On a folding spraying drone, a 48 mm brace tube must be held against the side of a motor pod and drawn out along its axis before the arm folds. Taking the pod's upright axis and the arm's level axis as datum, the pod wall is a drum of 65 mm radius, narrowing to 64.5 mm at 42 mm up and 64.8 mm at 17 mm down and stepping in to 63 mm by 19 mm down, with two M4 holes facing the brace at 8 mm up and 10 mm down; the brace is level, ends 84 mm from the pod's axis, and lies 38.5 degrees clockwise, seen from above, from the pod's own 54.6 mm arm socket, which must be cleared. The motor's peak torque can put 8 N m on the joint about the upright axis, the share of lift bending is still to be measured, and 1,500 are needed yearly for wet, dusty work.

The piece has to fit a drum, pass close to another socket and still hold a straight tube. I mould it in PA6-GF30, with a saddle face that follows the drum and leaves 0.3 mm round the neighbouring arm socket. The pod steps in below 17 mm down, so the lowest 10 mm of the face bears no load; from 19 mm down it stands about 1.8 mm clear or more.

Its floor is 2.6 mm thick and takes two M4 screws. Their heads lie in the space between the floor and the tube's end at 84 mm, so nothing blocks the tube.

The tube seat runs from 84 to 140 mm and is reamed to 48.3 mm, since a drafted bore would grip at one end only. There is no cross pin, because the tube must draw out. Instead the outer part is slit, and one M3 screw in a brass insert closes it. A thicker collar of 29 mm radius surrounds the mouth, where the clamp works. The joint's share of lift bending still needs a load test.

The part in CadQuery (millimetres):

```python
"""Right brace socket."""

import math
import cadquery as cq

PLAIN_R = 703
REAR_R = 560
PLAY = 0.3  # on the diameter of tube seats; drawn tube strays by 0.15 (EN 754-7)
DRAFT = 0.7  # on moulded walls
SLOPE = math.tan(math.radians(DRAFT))
M3_CLEAR = 3.4
M4_CLEAR = 4.5
M3_SEAT = 4
SOCKET_D, COLLAR_R = 54.6, 29  # outside diameter of this socket and of the pod's arm socket; radius of the collar at the mouth
SLIT, LUG_HALF, LUG_R, LUG_OUT = 1.5, 6.5, 4, 2.6  # the last is from the socket's skin to the screw
BRACE_ANGLE = math.atan2(REAR_R, PLAIN_R)
SLIDE_D = 48
INNER = 50
STOP, MOUTH = 84, 140
SADDLE_T, SADDLE_SCREWS = 2.6, (8, -10)  # each socket is bolted through its floor, at these heights
POD_R, POD_RIM = 65, 42
POD_SKIN = [(64.5, POD_RIM), (POD_R, 0), (64.8, -17)]
POD_SOCKET = 120
SCREW = (8 - MOUTH, 0, -COLLAR_R - LUG_OUT)  # middle of the clamp's screw


def turned(profile):
    """Revolves (radius, distance) points about the brace, which points along -x from the pod's axis."""
    return cq.Workplane("XY").polyline([(-x, r) for r, x in profile]).close().revolve(360, (0, 0), (1, 0))


def drum_r(z):
    """The radius of the pod's drum at a height."""
    (r0, z0), (r1, z1) = POD_SKIN[:2] if z > 0 else POD_SKIN[1:]
    return r0 + (r1 - r0) * (z - z0) / (z1 - z0)


def saddle_seat(grown=0):
    """The pod's drum and its arm's socket, on which the saddle lies; grown by a wall, the floor of its own socket."""
    skin = [(drum_r(z) + grown, z) for z in (POD_RIM, 0, -POD_RIM)]
    drum = (
        cq.Workplane("XZ")
        .polyline([(0, POD_RIM)] + skin + [(0, -POD_RIM)])
        .close()
        .revolve(360, (0, 0), (0, 1))
    )
    heading = (-math.cos(BRACE_ANGLE), -math.sin(BRACE_ANGLE), 0)
    arm = (
        cq.Workplane(cq.Plane(origin=(0, 0, 0), xDir=(0, 0, 1), normal=heading))
        .circle(SOCKET_D / 2 + PLAY + grown)
        .extrude(2 * POD_SOCKET)
    )
    return drum.union(arm)


# Socket with its collar, cut to lie on the pod
r = SOCKET_D / 2
blank = turned([
    (0, INNER), (r, INNER), (r, MOUTH - 18), (COLLAR_R, MOUTH - 16),
    (COLLAR_R, MOUTH - 1), (COLLAR_R - 1, MOUTH), (0, MOUTH),
]).cut(saddle_seat())

# Clamp lug, drafted both ways and bevelled at its lower edges
low, high = -LUG_R, LUG_OUT + 1.7
lean = math.tan(math.radians(3))
knee = LUG_R / 2 / (1 - lean)
half = [(LUG_R + high * lean, high), (LUG_R - knee * lean, -knee), (LUG_R / 2, low)]
lug = (
    cq.Workplane("XZ", origin=SCREW)
    .polyline(half + [(-x, z) for x, z in reversed(half)])
    .close()
    .extrude(2 * LUG_HALF, both=True)
)
sides = (
    cq.Workplane("YZ", origin=SCREW)
    .polyline([
        (LUG_HALF + SLOPE * high, high), (LUG_HALF + SLOPE * low, low),
        (-LUG_HALF - SLOPE * low, low), (-LUG_HALF - SLOPE * high, high),
    ])
    .close()
    .extrude(3 * LUG_R, both=True)
)
blank = blank.union(lug.intersect(sides))

# Slit, open at the mouth
root, tip = -LUG_R - 1, 10
wide = SLIT / 2 + SLOPE * (tip - root)
slit = (
    cq.Workplane("YZ", origin=(-MOUTH - 1, 0, SCREW[2]))
    .polyline([(-wide, root), (wide, root), (SLIT / 2, tip), (-SLIT / 2, tip)])
    .close()
    .extrude(MOUTH + 1 - (STOP + 20))
)

# Seat for the tube, the cone of the reamer's point on which it stops, and a narrower passage down to the floor
r = (SLIDE_D + PLAY) / 2
cone = STOP - 1.2
bore = turned([
    (0, INNER), (r - 2 - SLOPE * (cone - INNER), INNER), (r - 2, cone), (r, STOP),
    (r, MOUTH - 0.6), (r + 0.6, MOUTH), (0, MOUTH),
]).cut(saddle_seat(SADDLE_T))

# Screws through the floor
floor_holes = (
    cq.Workplane("YZ", origin=(-POD_R - SADDLE_T - 0.5, 0, 0))
    .pushPoints([(0, z) for z in SADDLE_SCREWS])
    .circle(M4_CLEAR / 2)
    .extrude(SADDLE_T + 1.5)
)

# The clamp's screw, and its insert
screw_hole = cq.Workplane("XZ", origin=SCREW).circle(M3_CLEAR / 2).extrude(-LUG_HALF - 0.5)
insert_hole = cq.Workplane("XZ", origin=SCREW).circle(M3_SEAT / 2).extrude(LUG_HALF + 0.5)

result = blank.cut(slit).cut(bore).cut(floor_holes).cut(screw_hole).cut(insert_hole)
```
